Background: in a small linear servo, this gear turns the lead screw and also holds it in the frame endwise. Datum: front face of a steel thrust washer, 2.0 outside diameter, on the screw's axis; distances forward, in mm.

- Mating pinion: nylon, 9 teeth, module 0.2, 20°, profile shift +0.4, tip 2.34, root 1.44, from 0.05 to 2.15. Centre distance 4.3, from 0.05 under to 0.08 over.
- Screw end: 0.8 diameter, tip at 2.6, crossed knurl up to 0.88 diameter from 0.6 to 2.2.
- The gear bears on the washer with up to 3.5 N and carries 0.9 mN m, at up to 17,000 rpm.
- A circuit board's edge reaches 0.05 forward, 2.5 below the axis.
- A push rod passes 3.75 above the axis.
- 200,000 a year, indoor use.

The centres and the pinion leave 34 teeth, shifted in by 0.4 module. The tip diameter of 7.04 mm passes 0.23 mm under the rod. Backlash of 0.05 mm is taken off this gear's teeth, so the pair still turns when the centres close up.

Acetal is moulded, and slides well on both nylon and the steel washer. The tooth force is only 0.9 / 3.4 = 0.26 N, so a 0.8 mm face is ample.

The hub does the harder work. It is 2.0 mm across and 2.45 mm long with the web, so its 0.79 mm bore covers the whole knurl and holds both torque and the 3.5 N of thrust. At the back it stands out 0.75 mm: its end bears on the washer and keeps the teeth 0.7 mm ahead of the board's edge. The hub tapers 1° each way from the teeth for release, with 0.2 mm fillets where it meets them, and the bore is countersunk at the washer's end for pressing.

CAD program (FreeCAD, mm):

```python
"""Gear; z points forward from the back face of the teeth, and the washer's front face lies at z = -0.75."""

import math
import FreeCAD as App
import Part
from FreeCAD import Vector

MODULE, PRESSURE_ANGLE = 0.2, 20
GEAR_TEETH = 34
SHIFT, BACKLASH = 0.4, 0.05  # the pinion is shifted out, the gear in; the backlash comes off the gear's teeth
DRAFT, LEAD_IN, BLEND_R = 0.5, 0.1, 0.2
GEAR_D, GEAR_ROOT_D, GEAR_W = 7.04, 6.08, 0.8
HUB_D, HUB_BACK, HUB_FRONT = 2, 0.75, 0.9
ROOT_R = 0.3 * MODULE
GEAR_GRIP = 0.01  # the gear is pressed over the screw's knurl, whose crests are up to 0.09 larger than the bore
SEAT_D = 0.8
GEAR_BORE = SEAT_D - GEAR_GRIP


def polar(r, angle):
    return Vector(r * math.cos(angle), r * math.sin(angle), 0)


def tooth_outline(teeth, shift, backlash, tip_d, root_d, first):
    """Involute teeth; first is the angle at which one of them stands."""
    pitch_r, angle = MODULE * teeth / 2, math.radians(PRESSURE_ANGLE)
    base_r = pitch_r * math.cos(angle)
    thickness = MODULE * (math.pi / 2 + 2 * shift * math.tan(angle)) - backlash

    def half_angle(r):
        roll = math.acos(min(base_r / r, 1))
        return thickness / (2 * pitch_r) + math.tan(angle) - angle - math.tan(roll) + roll

    def flank(r, side):
        return polar(r, side * half_angle(r))

    radii = [base_r + (tip_d / 2 - base_r) * (k / 4) ** 2 for k in range(5)]

    # The root fillet touches the root circle and the radial foot of the flank
    base_half = half_angle(base_r)
    centre_r = root_d / 2 + ROOT_R
    root_half = base_half + math.asin(ROOT_R / centre_r)
    foot_r = math.sqrt(centre_r**2 - ROOT_R**2)

    def side_edges(side):
        """One side of a tooth, from the root to the tip."""
        root = polar(root_d / 2, side * root_half)
        foot = polar(foot_r, side * base_half)
        middle = polar(centre_r, side * root_half) + polar(ROOT_R, side * ((root_half + base_half) / 2 - 3 * math.pi / 4))
        spline = Part.BSplineCurve()
        spline.interpolate([flank(r, side) for r in radii])
        return [
            Part.Arc(root, middle, foot).toShape(),
            Part.LineSegment(foot, flank(base_r, side)).toShape(),
            spline.toShape(),
        ]

    tip = Part.Arc(flank(tip_d / 2, -1), Vector(tip_d / 2, 0, 0), flank(tip_d / 2, 1)).toShape()
    gap = Part.Arc(
        polar(root_d / 2, root_half),
        polar(root_d / 2, math.pi / teeth),
        polar(root_d / 2, 2 * math.pi / teeth - root_half),
    ).toShape()
    tooth = side_edges(-1) + [tip] + side_edges(1)[::-1] + [gap]
    outline = [
        e.rotated(Vector(0, 0, 0), Vector(0, 0, 1), first + k * 360 / teeth)
        for k in range(teeth)
        for e in tooth
    ]
    return Part.Face(Part.Wire(outline))


teeth = tooth_outline(GEAR_TEETH, -SHIFT, BACKLASH, GEAR_D, GEAR_ROOT_D, 90 + 180 / GEAR_TEETH)
hub_r, bore_r, front = HUB_D / 2, GEAR_BORE / 2, GEAR_W + HUB_FRONT
taper = math.tan(math.radians(2 * DRAFT))

gear = teeth.extrude(Vector(0, 0, GEAR_W))
hub_back = Part.makeCone(hub_r - HUB_BACK * taper, hub_r, HUB_BACK, Vector(0, 0, -HUB_BACK))
hub_front = Part.makeCone(hub_r, hub_r - HUB_FRONT * taper, HUB_FRONT, Vector(0, 0, GEAR_W))
hub_front = hub_front.makeFillet(
    BLEND_R,
    [e for e in hub_front.Edges if isinstance(e.Curve, Part.Circle) and abs(e.CenterOfMass.z - front) < 1e-4],
)
gear = gear.multiFuse([hub_back, hub_front]).removeSplitter()
gear = gear.makeFillet(
    BLEND_R,
    [e for e in gear.Edges if isinstance(e.Curve, Part.Circle) and abs(e.Curve.Radius - hub_r) < 1e-4],
)

gear = gear.cut(Part.makeCylinder(bore_r, HUB_BACK + front, Vector(0, 0, -HUB_BACK)))
gear = gear.cut(Part.makeCone(bore_r + LEAD_IN, bore_r, LEAD_IN, Vector(0, 0, -HUB_BACK)))

result = gear
Part.show(result)
```
